We need the lever by which a push rod opens and shuts a drone dock's cover. It lies on the cover's inner wall.

Measure x out from that wall, y from the lever's centre line, and z up from the hinge axis, cover shut.
- M5 threads in the hinge beam: z = 29 and 45. M5 threads in a cross bar behind the wall: z = 168 and 216. All at y = 0.
- The rod is 30 mm thick. Its 10 mm pin lies along y at x = 29, z = 131, with 40.4 mm between head and clip.
- Shut, the lever enters a recess in the dock's body: 94 mm wide, from z = 12 to 233, with its floor at x = 65.

The rod pushes or pulls with 760 N, briefly with twice that: roughly square to the wall when shut, nearly along the lever when open. Rain reaches it whenever the cover is open. Make 8,000 a year.

Between its two pairs of bolts the lever is a short beam with the pin's load in the middle, so a channel is the natural shape: web on the wall, flanges outward. I fold it from 2.5 mm S235. A forging would need dies, and machining would cut most of a block away.

- The channel is 40 mm wide, which gives the pin 0.4 mm of end play and the rod 2.5 mm each side.
- The flanges are 22 mm high, and rise to 43 mm as ears round the pin.
- Just below the ears the moment is about 13 N m when shut, and the stress 22 MPa.
- The pin bears on two walls: 760 / (2 x 10 x 2.5) = 15 MPa. The brief double load doubles both stresses, still far below the steel's yield of 235 MPa.

Steel carries that bearing load in thin ears without bushes. Folding would put the two pin holes out of line, so they are reamed together afterwards.

The lever runs from z = 20 to 229, inside the recess. Zinc under powder coat keeps rust off.

The part in FreeCAD (millimetres):

```python
"""Arm. A channel up the cover's inner wall, with two ears for the push rod's pin.

Drawn where it stands in the dock, cover shut: the wall is at x = -295, the lever's centre line at y = -35 and the hinge axis at z = 88.
"""

import math

import FreeCAD as App
import Part
from FreeCAD import Vector

SHEET = 2.5
BEND_R = 3
BEND = SHEET + BEND_R
ARM_SEAT = -295
ARM_W, ARM_LOW, ARM_TOP, ARM_H, ARM_BOLT_Z, ARM_SCREW_Z = 40, 108, 317, 22, (117, 133), (256, 304)
DRIVE_Y = -35
PIN_X = -266
PIN_Z = 219
PIN_D = 10

RIGHT = Vector(1, 0, 0)
BACK = Vector(0, 1, 0)
ARM_BOLTS = [(Vector(ARM_SEAT + SHEET, DRIVE_Y, z), RIGHT) for z in ARM_BOLT_Z]
ARM_SCREWS = [(Vector(ARM_SEAT + SHEET, DRIVE_Y, z), RIGHT) for z in ARM_SCREW_Z]


def drill(shape, places, d, reach=7):
    """Holes through the sheet or wall at each place."""
    return shape.cut([Part.makeCylinder(d / 2, 2 * reach, point - normal * reach, normal) for point, normal in places])


def flange(y, side):
    """A right-angled bend along the arm. y: the cheek's outer face; side: the way the sheet runs into the bend."""
    middle = Vector(ARM_SEAT + BEND, y - side * BEND, ARM_LOW)
    out = Vector(0, side, 0)
    diagonal = (out - RIGHT) * math.sqrt(0.5)
    a, b = middle - RIGHT * BEND, middle + out * BEND
    c, d = middle + out * BEND_R, middle - RIGHT * BEND_R
    wire = Part.Wire([
        Part.Arc(a, middle + diagonal * BEND, b).toShape(),
        Part.LineSegment(b, c).toShape(),
        Part.Arc(c, middle + diagonal * BEND_R, d).toShape(),
        Part.LineSegment(d, a).toShape(),
    ])
    return Part.Face(wire).extrude(Vector(0, 0, ARM_TOP - ARM_LOW))


arm = Part.makeBox(SHEET, ARM_W - 2 * BEND, ARM_TOP - ARM_LOW, Vector(ARM_SEAT, DRIVE_Y - ARM_W / 2 + BEND, ARM_LOW))
sides = []
for side in (-1, 1):
    y = DRIVE_Y + side * ARM_W / 2
    sides.append(flange(y, side))
    edge = ARM_SEAT + ARM_H
    points = [(ARM_SEAT + BEND, ARM_LOW), (edge - 6, ARM_LOW), (edge, ARM_LOW + 20), (edge, PIN_Z - 50), (PIN_X + 14, PIN_Z - 12), (PIN_X + 14, PIN_Z + 12), (edge, PIN_Z + 50),
              (edge, ARM_TOP), (ARM_SEAT + BEND, ARM_TOP)]
    outline = Part.makePolygon([Vector(x, y, z) for x, z in points + points[:1]])
    cheek = Part.Face(outline).extrude(Vector(0, -side * SHEET, 0))
    corners = [e for e in cheek.Edges if e.BoundBox.YLength > SHEET / 2 and e.CenterOfMass.x > edge - 1]
    sides.append(cheek.makeFillet(8, corners))
arm = arm.multiFuse(sides).removeSplitter()
arm = drill(arm, ARM_SCREWS + ARM_BOLTS, 5.5)
arm = drill(arm, [(Vector(PIN_X, DRIVE_Y, PIN_Z), BACK)], PIN_D, ARM_W)

result = arm
Part.show(result)
```
